An electricity meter's LCD must be readable in a dark cupboard. Please design the piece that spreads light behind it.

Two small blue LEDs stand on the circuit board, at the right of the display, and shine leftward into the piece's edge. The light has to leave forward, evenly over the part of the LCD that the user sees: 24.2 mm wide and 14.8 mm high, centred on the piece.

A white reflecting film lies behind it on the board and an opal film in front, under the LCD. Between the two films there is room for 3.9 mm. The LCD's pins pass above and below in two rows, with 20.9 mm clear between them. The board ends 15.9 mm right of the display's centre; leave the LEDs 3 mm there.

It carries no load beyond the light LCD. Indoors, -25 to 55 °C. We build 200,000 meters a year with one in each.

Light that enters a clear plate at its edge stays inside by reflection until something turns it. Here 21 V-grooves across the back do that. Each is 0.2 mm deep with faces at 45°, which tip the light toward the LCD. The white film returns what escapes behind.

The light weakens as it travels left, so the grooves crowd together in that direction: 1.65 mm apart near the LEDs and 0.7 mm at the far end. How even the display looks is to be tested.

The plate is 25.4 x 17 mm, which puts its edges 0.6 mm outside the visible area at the sides and 1.1 mm at top and bottom. It clears each row of pins by almost 2 mm. It is 3 mm thick.

Acrylic is clear and moulds well in this form. The grooves run from edge to edge and open straight backward, and the sides narrow by 1° the same way, so the part leaves a plain two-part mould without slides.

The part in build123d (millimetres):

```python
"""Light guide. Prism grooves in its back turn the light forward; they lie closer together away from the lamps."""

from build123d import *

EDGE = 0.7
DRAFT = 0.5
GUIDE_W, GUIDE_H, GUIDE_T = 25.4, 17, 3
PRISMS, PRISM_DEPTH, PRISM_STEP, PRISM_GROWTH = 21, 0.2, 0.7, 0.05
CUT = Mode.SUBTRACT


def prism(outline, z0, z1, places, draft, mode):
    """Adds or cuts the outline at each place, from z0 to z1, narrowing toward z1."""
    solid = extrude(outline, abs(z1 - z0), taper=draft, mode=Mode.PRIVATE)
    with Locations(*[Location((x, y, z0), (180 * (z1 < z0), 0, 0)) for x, y in places]):
        add(solid, mode=mode)


def block(w, l, z0, z1, places=((0, 0),), r=0, draft=DRAFT, mode=Mode.ADD):
    with BuildSketch() as outline:
        RectangleRounded(w, l, r) if r else Rectangle(w, l)
    prism(outline.sketch, z0, z1, places, draft, mode)


with BuildPart() as guide:
    block(GUIDE_W, GUIDE_H, GUIDE_T, 0, r=EDGE, draft=1)
    with BuildSketch(Plane.XZ):
        with Locations([((n + 1) * PRISM_STEP + n * (n - 1) / 2 * PRISM_GROWTH - GUIDE_W / 2, 0) for n in range(PRISMS)]):
            RegularPolygon(PRISM_DEPTH, 4)
    extrude(amount=GUIDE_H, both=True, mode=CUT)

result = guide.part
```
